The front of a drone's tilting camera needs a trim ring that joins the two halves of its case and frames a black face plate. It should shine against that plate. Distances are in mm forward of the tilt axis; sections are centred on it.

- Case: 26.4 wide and 22.6 high with corner radius 4.6, ending at 21.4. From there a neck, 1.15 smaller all round, runs on to 24.4.
- Face plate: rests on the neck from 24.4 to 25.5, 1.25 inside the case's outline, but 1.65 inside it along the flat bottom edge. Its raised middle, 1.8 inside the outline, reaches 26.1.
- Lens: front at 25.3, 120° of view, which must stay clear.
- Room: the camera swings ±90° in a recess 28.4 wide, open at the front, top and bottom.
- Knocks in a crash, sunlight, 0 to 40 °C.
- 60,000 a year.

ABS takes paint well and moulds with a clean surface, so the ring is moulded in ABS and painted silver.

Its outside continues the case's 26.4 × 22.6 mm section, with 1° of draft, and its front edge is rounded by 0.6 mm. Inside, it slips over the neck with about 0.07 mm a side for glue, which its draft of 0.5° narrows to 0.04 mm at the neck's front end. By gripping both halves it keeps the case's seam shut at the front.

A lip 1.1 mm thick turns inward at the front. Its opening lies 1.7 mm inside the outline, so it covers the face plate's edge by 0.45 mm at the top and sides, and holds the plate against the neck there. Along the plate's flat bottom edge it covers only 0.05 mm, too little to hold.

The ring ends 26.6 mm from the axis. That is 1.3 mm ahead of the lens, while the opening's edge is 9.6 mm above its centre: an angle of 82°, well outside the 60° of the view.

The part in build123d (millimetres):

```python
"""Camera bezel."""

import math
from build123d import *

WALL = 1.1
DRAFT = 1.0
CORE_DRAFT = 0.6
CAMERA_W = 26.4
CAMERA_R, CAMERA_EDGE, CAMERA_NECK_Y = 11.3, 4.6, -21.4
CAMERA_NOSE_Y, BEZEL_Y, BEZEL_T = -24.4, -26.6, 1.1


def tan(angle):
    return math.tan(math.radians(angle))


def prism(corners, z0, z1, lean=DRAFT, grow=0, at=None):
    """A drafted extrusion of an anticlockwise outline of corners (x, y, radius), moved out by grow. Its sides lean in toward z1,
    counted from the height at; lean may list one angle a side."""
    count, at, way = len(corners), z0 if at is None else at, math.copysign(1, z1 - z0)
    leans = lean if isinstance(lean, list) else [lean] * count
    points = [Vector(c[0], c[1]) for c in corners]
    normals = [(b - a).normalized().cross(Vector(0, 0, 1)) for a, b in zip(points, points[1:] + points[:1])]

    def corner(k, z):
        m, n = normals[k - 1], normals[k]
        p, q = (grow - tan(leans[i]) * (z - at) * way for i in (k - 1, k))
        return points[k] + Vector(p * n.Y - q * m.Y, q * m.X - p * n.X) / m.cross(n).Z + Vector(0, 0, z)

    low, high = ([corner(k, z) for k in range(count)] for z in (z0, z1))
    loops = [low, high, *[[low[k - 1], low[k], high[k], high[k - 1]] for k in range(count)]]
    solid = Solid(Shell([Face(Wire.make_polygon(loop)) for loop in loops])).fix()
    radii = {k: round(c[2] + grow * math.copysign(1, normals[k - 1].cross(normals[k]).Z), 3)
             for k, c in enumerate(corners) if len(c) > 2 and c[2]}
    for radius in sorted({r for r in radii.values() if r > 0.1}):
        solid = solid.fillet(radius, [solid.edges().sort_by(lambda e: (e.center() - (low[k] + high[k]) / 2).length)[0]
                                      for k in radii if radii[k] == radius])
    return solid


def bar(x0, x1, y0, y1, z0, z1, lean=CORE_DRAFT, r=0, grow=0, at=None):
    """A drafted rib, pad or pocket on a rectangle."""
    x0, x1, y0, y1 = min(x0, x1), max(x0, x1), min(y0, y1), max(y0, y1)
    return prism([(x0, y0, r), (x1, y0, r), (x1, y1, r), (x0, y1, r)], z0, z1, lean, grow, at)


def camera_outline(y0, y1, inset, lean=DRAFT, r=CAMERA_EDGE):
    """The camera's section drawn out along y."""
    return bar(-CAMERA_W / 2, CAMERA_W / 2, -CAMERA_R, CAMERA_R, -y0, -y1, lean, r, -inset).moved(Plane.XZ.location)


with BuildPart() as bezel:
    add(camera_outline(CAMERA_NECK_Y, BEZEL_Y, 0, 1))
    fillet(bezel.faces().sort_by(Axis.Y)[0].edges(), 0.6)
    add([camera_outline(CAMERA_NECK_Y, CAMERA_NOSE_Y - WALL, BEZEL_T - 0.02, 0.5), camera_outline(CAMERA_NOSE_Y, BEZEL_Y, 1.7, 0)],
        mode=Mode.SUBTRACT)

result = bezel.part
```
